The back of this floor toy rolls on two free wheels, one each side. Each turns on a fixed steel pin of 2 mm, whose centre is 9 mm above the floor.

Distances outward from the toy's centre plane: the body's side is at 23.5 mm, and a lug round the pin stands out from it to 24.7. The lug of the outer cover begins at 29.7. The wheel lives between them and must not rub on the body.

The wheels are not driven. Someone pressing on the toy's top with 110 N may load the two of them alone, 55 N each. They run on smooth indoor floors at up to 0.3 m/s, get no grease, and pick up dust. The outer face can be seen below the cover. 400,000 a year.

With the pin 9 mm up, the wheel is 18 mm across. It only rolls along, so it needs no tyre, and plain polypropylene runs dry on steel well enough at this speed.

The hub is 4.5 mm long between lugs 5 mm apart. That leaves 0.5 mm of end play for dust and moulding spread. The bore is 2.2 mm, 0.2 over the pin. A lead-in of 0.25 mm at each end leaves 4 mm of it to bear. Under 55 N it carries 55 / (2 × 4) = 6.9 MPa, and only for a moment.

The rim is 5 mm wide and begins 24.4 mm out, 0.9 mm from the body. Between its bevelled edges the tread is 3.4 mm wide. The wheel is hollow toward the body, with a web and a rim both about 1.5 mm thick, so it cools evenly and stays round. The closed face looks outward, where it is seen. The hub starts 0.5 mm inside the rim's edge, to make room for the body's lug.

The part in build123d (millimetres):

```python
"""Rear wheel about Z, which points outward. Dished toward z = 0, its edge next to the body, 24.4 mm from the toy's centre plane."""

from build123d import *

REAR_WHEEL_D = 18
REAR_WHEEL_Y = (24.4, 29.4)
REAR_HUB_Y = 24.9
RUN_BORE = 2.15


def turned(profile):
    """A profile of (radius, z), revolved about Z."""
    return Solid.revolve(Face(Wire.make_polygon([(r, 0, z) for r, z in profile])), 360, Axis.Z)


def bore(d, z0, z1, lead=0.25):
    """A shaft's bore with a lead-in at each end."""
    return turned([(0, z0 - 1), (d / 2 + lead, z0 - 1), (d / 2 + lead, z0), (d / 2, z0 + lead), (d / 2, z1 - lead), (d / 2 + lead, z1), (d / 2 + lead, z1 + 1), (0, z1 + 1)])


wide, hub, r = REAR_WHEEL_Y[1] - REAR_WHEEL_Y[0], REAR_HUB_Y - REAR_WHEEL_Y[0], REAR_WHEEL_D / 2
with BuildPart() as wheel:
    add(turned([(0, hub), (2.2, hub), (2.3, wide - 1.5), (r - 1.6, wide - 1.5), (r - 1.5, 0), (r - 0.5, 0), (r, 0.6), (r - 0.06, wide - 1), (r - 0.4, wide - 0.35), (r - 1.1, wide), (0, wide)]))
    add(bore(RUN_BORE + 0.05, hub, wide), mode=Mode.SUBTRACT)

result = wheel.part
```
